- Last compound gear before a micro servo's output; it carries the highest load of any free gear in the train.
- It turns on a fixed Ø0.5 steel pin. Datum: the face it stands on, Z 0. A socket face lies above at Z 4.1.
- Driver: nylon, 11 teeth, module 0.15, shift +0.3, centre distance 3.0, teeth up to Z 1.55. Ratio 29:11.
- Driven output wheel: acetal, 21 teeth, module 0.2, shift −0.3, centre distance 3.0, on the same side. Its face is 2.15 wide from Z 1.82 and floats 0.07 each way. Ratio 21:9.
- Pressure angle 20°.
- Side walls stand 2.48 from the pin.
- Stall: 11.3 mN·m at the output, 5.4 on this gear. Rated: 7.4 at the output.
- 300,000 a year, greased, dry surroundings. Our presses inject at modest pressure.

Tooth strength decides this part. The output wheel pushes back with 11.3 / 2.1 = 5.4 N at stall. The 9-tooth pinion has module 0.2 and a +0.3 shift, so its teeth are 0.35 thick at the foot. With one tooth loaded at its tip over 2.0 of face, bending is 6 × 5.4 × 0.30 / (2.0 × 0.35²) = 40 MPa. Moist PA6 yields at about 45, so stall is survivable but should be short.

Acetal is stronger, but PA6 fills this long pinion at our pressure. It also suits the acetal output wheel.

The 29-tooth wheel is 1.5 thick, which keeps its own teeth near 38 MPa. Its Ø4.58 tips clear the side walls by about 0.2.

The pinion runs up to Z 3.9, and a 0.1 hub ends the gear at 4.0, with 0.1 of end play. One moulding joins wheel and pinion. Its gate is sunk in a well in the wheel's face.

CAD program (build123d, mm):

```python
"""Fourth gear."""

import math
from build123d import *

FOOT = (Align.CENTER, Align.CENTER, Align.MIN)
HEAD = (Align.CENTER, Align.CENTER, Align.MAX)


def polar(centre, radius, angle):
    return (centre[0] + radius * math.cos(math.radians(angle)), centre[1] + radius * math.sin(math.radians(angle)))


LEAD_IN = 0.1  # chamfer at bores and spigots
PLAY = 0.02
GAP = 0.05
MESHES = [(0.15, 9, 20), (0.15, 9, 30), (0.15, 10, 30), (0.15, 11, 29), (0.2, 9, 21)]
PRESSURE_ANGLE, SHIFT = 20, 0.3  # the pinions' profile shift; the wheels take its negative
PINION_ADDENDUM, WHEEL_ADDENDUM, TIP_CLEARANCE, ROOT_RISE, BACKLASH = 1.0, 1.05, 0.2, 0.75, 0.1  # in modules
WHEEL_T = [0.7, 0.6, 0.7, 1.5, 2.15]
GEAR_GAP = 0.25
HUB_H = 0.1
SEAT_H = 0.15
WELL_D, WELL_DEPTH, WELL_R = 0.5, 0.2, [0.8, 1.3, 1.35, 1.3, 1.2]  # a well in each wheel's face sinks the gate's scar
DECK_Z = -1.8
LEVELS = [DECK_Z + SEAT_H + sum(WHEEL_T[1:k + 1]) + k * GEAR_GAP for k in range(4)]
WHEEL_Z = [LEVELS[1], *LEVELS]
WHEEL_TOP_Z = [z + t for z, t in zip(WHEEL_Z, WHEEL_T)]
WASHER_T = 0.1
GEAR_H = [WHEEL_TOP_Z[0] - DECK_Z, WHEEL_Z[3] - WHEEL_Z[1], WHEEL_Z[4] - WASHER_T - WHEEL_Z[2], WHEEL_TOP_Z[4] + HUB_H - WHEEL_Z[3]]
PIN_D = 0.5


def gear_outline(module, teeth, shift, addendum, dedendum):
    """Involute teeth with round roots, the first on +X; each flank is two arcs through five points of the involute."""
    alpha = math.radians(PRESSURE_ANGLE)
    pitch_r = module * teeth / 2
    base_r, tip_r, root_r = pitch_r * math.cos(alpha), pitch_r + module * (addendum + shift), pitch_r - module * (dedendum - shift)
    thickness = module * (math.pi / 2 + 2 * shift * math.tan(alpha) - BACKLASH / 2)
    foot_r = root_r + module * ROOT_RISE
    start_r = max(base_r, foot_r)
    radii = [foot_r, *(start_r + share * (tip_r - start_r) for share in (0, 0.12, 0.33, 0.65, 1))]

    def half_angle(r):
        roll = math.acos(min(1, base_r / r))
        return math.degrees(thickness / (2 * pitch_r) + math.tan(alpha) - alpha - math.tan(roll) + roll)

    def flank(centre, side):
        return [polar((0, 0), r, centre + side * half_angle(r)) for r in radii]

    with BuildSketch() as outline:
        with BuildLine():
            for k in range(teeth):
                centre, following = 360 * k / teeth, 360 * (k + 1) / teeth
                rising, falling = flank(centre, -1), flank(centre, 1)
                for foot, *involute in (rising, falling):
                    if foot_r < base_r:
                        Line(foot, involute[0])
                    ThreePointArc(*involute[:3])
                    ThreePointArc(*involute[2:])
                Line(rising[-1], falling[-1])
                ThreePointArc(falling[0], polar((0, 0), root_r, (centre + following) / 2), flank(following, -1)[0])
        make_face()
    return outline.sketch


def pinion_outline(mesh):
    module, teeth, _ = MESHES[mesh]
    return gear_outline(module, teeth, SHIFT, PINION_ADDENDUM, WHEEL_ADDENDUM + TIP_CLEARANCE)


def wheel_outline(mesh):
    module, _, teeth = MESHES[mesh]
    return gear_outline(module, teeth, -SHIFT, WHEEL_ADDENDUM, PINION_ADDENDUM + TIP_CLEARANCE)


stage = 3
shaft_d = PIN_D

module, teeth, _ = MESHES[stage + 1]
root_r = module * (teeth / 2 + SHIFT - WHEEL_ADDENDUM - TIP_CLEARANCE)
with BuildPart() as gear:
    extrude(wheel_outline(stage), amount=WHEEL_T[stage], dir=(0, 0, 1))
    extrude(pinion_outline(stage + 1), amount=GEAR_H[stage] - HUB_H, dir=(0, 0, 1))
    Cylinder(root_r - GAP, GEAR_H[stage], align=FOOT)
    with Locations((WELL_R[stage], 0)):
        Cone(WELL_D / 2 + GAP, WELL_D / 2, WELL_DEPTH, align=FOOT, mode=Mode.SUBTRACT)
    Hole((shaft_d + PLAY) / 2)
    Cone((shaft_d + PLAY) / 2 + LEAD_IN, (shaft_d + PLAY) / 2, LEAD_IN, align=FOOT, mode=Mode.SUBTRACT)
    with Locations((0, 0, GEAR_H[stage])):
        Cone((shaft_d + PLAY) / 2, (shaft_d + PLAY + LEAD_IN) / 2, LEAD_IN / 2, align=HEAD, mode=Mode.SUBTRACT)

result = gear.part
```
